- Datum: the blades' underside on the cutter's axis; z up, moving with the cutter.
- Purpose: carry a robotic mower's cutter motor, keep water off it, and slide 40 mm for cutting height.
- Motor: 40 × 52 mm, 60 W, face at z = 34, four M3 holes on a 25 mm circle, 12 mm pilot, 8 mm shaft downward. A 4 mm lead leaves its top.
- Shaft seal 8 × 16 × 5 under the motor. The disc's hub, 17 mm across, turns up to z = 25.
- Guide: lands 48.2 mm across, which touch anywhere from z = 39 to 113; a slot 8.9 mm wide toward the tail.
- Two helical ramps, 9.7 mm apart and rising 15°, lift and lower the cup. They act between 28.2 and 32 mm radius, the lower one at z = 105.
- A rubber boot's collar, 47.8 mm inside, is tied on between z = 27 and 34.
- Loads: 20 N along the axis, 0.22 N·m. 30,000 a year.

The outside is a bearing surface with only 0.2 mm of play, next to a warm motor and wet grass. PBT-GF30 stands the heat and hardly swells, where a polyamide could jam in the guide.

A cup drawn from the mould lengthwise would have a tapered outside. I split the mould along the axis instead, through the lug, so the 48 mm face stays parallel over its 88 mm. The inside can taper: 41.2 mm at the floor, wider at the top.

The lug is 8.6 mm wide, 8 mm high and reaches 32 mm radius. Its underside is fully rounded, so it rides the ramp without an edge. A 4.6 mm way through it lets the lead out, which saves a second opening in the guide.

The motor stands on pads 8 mm above the cup's underside. Four M3 × 12 screws come from below and enter it by 4 mm. Round each, a recess 1.15 mm deep squeezes a 1.5 mm O-ring by a quarter. The shaft seal is pressed into the floor from below.

The model, in build123d:

```python
"""Motor cup. Here z is 0 at the cup's underside, 26 mm above the brief's datum."""

import math
from build123d import *

SLIGHT = math.tan(math.radians(0.6))
CUP_D = 48
CUP_H = 88
CUTTER_MOTOR, MOTOR_SEAT, MOTOR_SCREW_R = (40, 52), 8, 12.5
LUG_W, LUG_Z, LUG_H, LUG_R, LUG_WAY = 8.6, 79, 8, 32, 4.6   # the motor's lead leaves through the lug
SUB = Mode.SUBTRACT
FRONT_VIEW = Plane((0, 0, 0), x_dir=(1, 0, 0), z_dir=(0, -1, 0))    # sketch x, z; runs toward the nose


def both(half):
    """The whole outline from its half at x >= 0."""
    return [*half, *((-c[0], *c[1:]) for c in reversed(half) if c[0])]


def polar(r, degrees, x=0, y=0):
    return x + r * math.cos(math.radians(degrees)), y + r * math.sin(math.radians(degrees))


def outline(corners, grow=0):
    """A closed wire through corners (x, y, radius), moved outward by grow."""
    points = [Vector(c[0], c[1]) for c in corners]
    hand = math.copysign(1, sum(a.cross(b).Z for a, b in zip(points, points[1:] + points[:1])))
    turns = []
    for k, p in enumerate(points):
        come, go = (p - points[k - 1]).normalized(), (points[(k + 1) % len(points)] - p).normalized()
        out = Vector(come.Y + go.Y, -come.X - go.X) * (hand / (1 + come.dot(go)))
        convex = math.copysign(1, come.cross(go).Z * hand)
        p, r = p + out * grow, corners[k][2] and max(corners[k][2] + convex * grow, 0.3)
        half = math.acos(come.dot(go)) / 2
        turns.append((p - come * r * math.tan(half), p + (go - come).normalized() * r * (1 / math.cos(half) - 1), p + go * r * math.tan(half), r))
    edges = []
    for k, (start, middle, end, r) in enumerate(turns):
        edges.append(Edge.make_line(turns[k - 1][2], start))
        if r:
            edges.append(Edge.make_three_point_arc(start, middle, end))
    return Wire(edges)


def prism(corners, z0, z1, grow0=0, grow1=None, on=Plane.XY):
    """The outline from z0 to z1, grown by grow0 and grow1 at its ends."""
    start = on.offset(z0).location * outline(corners, grow0)
    if grow1 is None or grow1 == grow0:
        return Solid.extrude(Face(start), on.z_dir * (z1 - z0))
    return Solid.make_loft([start, on.offset(z1).location * outline(corners, grow1)], ruled=True)


def cone(d0, d1, z0, z1, x=0, y=0, on=Plane.XY):
    base = Plane(on.from_local_coords((x, y, z0)), z_dir=on.z_dir * math.copysign(1, z1 - z0))
    return Solid.make_cylinder(d0 / 2, abs(z1 - z0), base) if d0 == d1 else Solid.make_cone(d0 / 2, d1 / 2, abs(z1 - z0), base)


def rod(d, z0, z1, x=0, y=0, on=Plane.XY):
    return cone(d, d, z0, z1, x, y, on)


def boss(d, tip, root, x=0, y=0, on=Plane.XY):
    """A drafted boss or core pin, d across at its tip."""
    return cone(d, d + 2 * SLIGHT * abs(root - tip), tip, root, x, y, on)


def lathe(profile, degrees=360):
    """A solid of revolution about z through corners (r, z) or (r, z, radius)."""
    return Solid.revolve(Face(FRONT_VIEW.location * outline([(*c, 0)[:3] for c in profile])), degrees, Axis.Z)


MOTOR_SCREWS, SCREW_RING = [polar(MOTOR_SCREW_R, 45 + 90 * k) for k in range(4)], 1.15

with BuildPart() as cup:
    add(lathe([(0, 0), (CUP_D / 2 - 0.8, 0), (CUP_D / 2, 0.8), (CUP_D / 2, CUP_H), (0, CUP_H)]))
    # the lug that runs between the two ramps, and the way for the lead through it
    add(prism(both([(LUG_W / 2, LUG_Z, LUG_W / 2 - 0.05), (LUG_W / 2, LUG_Z + LUG_H, 0.9)]), -22, -LUG_R, on=FRONT_VIEW))
    way = both([(LUG_WAY / 2, LUG_Z + 2, LUG_WAY / 2 - 0.05), (LUG_WAY / 2 + 0.1, CUP_H + 1, 0)])
    add([boss(CUTTER_MOTOR[0] + 1.2, 2.8, CUP_H + 1), prism(way, -18, -LUG_R - 1, on=FRONT_VIEW)], mode=SUB)
    # the motor's seat, with an O-ring round each screw
    add([boss(21, MOTOR_SEAT, 2), *(boss(9.4, MOTOR_SEAT, 2, *p) for p in MOTOR_SCREWS)])
    add([rod(15.95, 0, 5), rod(12.1, 0, 9)], mode=SUB)
    with Locations(*MOTOR_SCREWS):
        add([rod(3.3, 0, 9), rod(6.8, MOTOR_SEAT - SCREW_RING, 9)], mode=SUB)

result = cup.part
```
